The console of a walk-behind machine hangs behind its frame, and this left side carries it. Take x rearward from the axle and z from the floor. The frame offers a 40 mm upright centred at x 1,055, with M8 bolts through it at z 790 and 875. A folded console tray, x 1,090 to 1,485 and z 950 to 1,050 with its upper rear corner sloped off, is welded to the inner face. A 22 mm handlebar passes through at (1,420, 1,026). An operator leaning on the bar puts 300 N on this side. A hoist hook for lifting the tail needs a 28 mm eye above the console and pulls up to 560 N. Rain and cement splash. 300 a year.

One flat plate can be bracket, console wall, handlebar support and lifting eye at once, which saves separate pieces and their welds. I cut it from 3 mm S355.

The outline stands 4 mm outside the tray, so there is a ledge for the weld all round. From the tray it runs forward and down to a foot 125 mm high on the upright, with two 9 mm bolt holes. Leaning on the bar gives 300 x (1,420 - 1,086) = 100,000 N mm where the foot begins. Over 3 x 125² / 6 = 7,800 mm³ that is 13 MPa. The plate is narrower between foot and tray: 78 mm from the inner corner at (1,086, 895) square across to the sloping edge. The middle of that section lies at x 1,122, so it takes 300 x (1,420 - 1,122) = 89,000 N mm. Over 3 x 78² / 6 = 3,040 mm³ that is 29 MPa, which governs and is still far below the steel's yield of 355 MPa. The lower edge slopes into the foot with a 40 mm radius, so the force flows round without a sharp corner.

The eye is a rounded ear at the front, 56 mm wide round its 28 mm hole. It stands above the console's top, where a hook can reach it. The bar's hole is 22.3 mm, a sliding fit for welding.

CAD program (build123d, mm):

```python
"""Console side."""

from build123d import *

POST = 40
REAR_X = 1015
TOP_Z = 900
CONSOLE_FRONT = 1090
CONSOLE_REAR = 1485
CONSOLE_BOTTOM = 950
CONSOLE_TOP = 1050
CONSOLE_SIDE_T = 3
CONSOLE_POST_X = REAR_X + POST
CONSOLE_BOLT_ZS = (790, 875)
HANDLEBAR = (1420, 1026)
BAR_D = 22
X = Vector(1, 0, 0)
Y = Vector(0, 1, 0)
CUT = Mode.SUBTRACT


def side_view(datum, y=0):
    """A plane on which side-view points are drawn, so that datum becomes the piece's origin. Its normal is -y."""
    return Plane((-datum[0], y, -datum[1]), X, -Y)


def outline(*points, mode=Mode.ADD):
    """A polygon; a third number rounds that corner."""
    with BuildSketch() as shape:
        with BuildLine():
            Polyline(*[p[:2] for p in points], close=True)
        make_face()
        for p in points:
            if len(p) == 3:
                fillet(shape.vertices().sort_by_distance((p[0], p[1], 0))[0], p[2])
    add(shape.sketch, mode=mode)


def holes(d, *points):
    with Locations(*points):
        Circle(d / 2, mode=CUT)


CONSOLE_DATUM = (CONSOLE_FRONT, CONSOLE_TOP)
DESK_REAR = 1452

front, top, low, rear = CONSOLE_FRONT - 4, CONSOLE_TOP + 4, CONSOLE_BOTTOM - 4, CONSOLE_REAR + 4
leg = CONSOLE_POST_X - 17
with BuildPart() as part:
    with BuildSketch(side_view(CONSOLE_DATUM)):
        outline((leg, 770, 5), (1120, 770, 15), (1190, low, 40), (rear, low, 4), (rear, 1022, 4), (DESK_REAR + 2, top, 4), (front + 56, top, 6),
                (front + 56, 1125, 27), (front, 1125, 27), (front, TOP_Z - 5, 8), (leg, TOP_Z - 5, 5))
        holes(28, (front + 28, 1098))  # lifting ear
        holes(BAR_D + 0.3, HANDLEBAR)
        holes(9, *[(CONSOLE_POST_X, z) for z in CONSOLE_BOLT_ZS])
    extrude(amount=CONSOLE_SIDE_T / 2, both=True)

result = part.part
```
